Two stereo cameras look out low at the front of a restaurant robot, and we want one dark pane to hide both. Shoes, chair legs and wet cloths will reach it.

The pane sits in a recess of the white front shell. The recess's floor is part of an upright cylinder of 190 mm radius. Its outline, seen from the front, is 226 × 40 mm with 19 mm corner radii at the crown of that floor, and it narrows toward the back by 1° a side. Measured straight back from the front, the recess is 3 mm deep at its shallowest, at the middle of its upper edge, and at least 3.2 mm near the ends.

Behind it, the shell has two openings, 58 × 20 mm, centred 75 mm to each side of the middle. The cameras look out through them, turned 25° outward.

The view must not be distorted, and the pane must not stand proud of the shell. 3,000 a year.

Polycarbonate takes knocks from shoes and chair legs, and a tint in the material hides the cameras without a coating that could be wiped off.

The pane is 2 mm thick. Its inner face follows the recess's 190 mm radius and its outer face has 192 mm about the same axis, so it has one thickness throughout and doesn't act as a wedge or a lens. At 75 mm from the middle the curve is turned by 23°, within 2° of the cameras' direction, so they look through it almost squarely.

Near the ends the curve makes the pane about 2.5 mm deep as measured from the front, so in the recess, 3.2 mm deep there, it still stays about 0.7 mm below the shell, out of the way of a scraping chair. At the middle of the upper edge, 2 mm of pane in 3 mm of recess leave 1 mm.

The outline is 0.3 mm smaller than the recess all round and has the same 1° taper, which also frees it from the mould. There are no holes or clips: the land round the shell's openings is there for adhesive.

The model, in CadQuery:

```python
"""Fascia. The dark window of the two low cameras.

Drawn at its place on the robot: Y points forward and Z up from the ground.
The crown of the recess's floor, at the pane's middle, is at (0, 217.5, 134).
"""

import math
import cadquery as cq

DRAFT = 1
SEAM = 0.3
EYE_Z = 134
FASCIA_W, FASCIA_H, FASCIA_Y, FASCIA_CROWN = 224, 38, 217.5, 190


def outline(grow):
    """The fascia's rounded outline, larger by grow on every side."""
    return (
        cq.Sketch()
        .rect(FASCIA_H + 2 * grow, FASCIA_W + 2 * grow)
        .vertices()
        .fillet(FASCIA_H / 2 - 1 + grow)
    )


# A rounded block that widens towards +Y
length = 80
block = (
    cq.Workplane("ZX", origin=(0, 160, EYE_Z))
    .placeSketch(
        outline(-SEAM),
        outline(-SEAM + length * math.tan(math.radians(DRAFT))).moved(cq.Location((0, 0, length))),
    )
    .loft(ruled=True)
)

# The curved pane, 2 thick
pane = (
    cq.Workplane("XY", origin=(0, FASCIA_Y - FASCIA_CROWN, EYE_Z - 50))
    .circle(FASCIA_CROWN + 2)
    .circle(FASCIA_CROWN)
    .extrude(100)
)

result = block.intersect(pane)
```
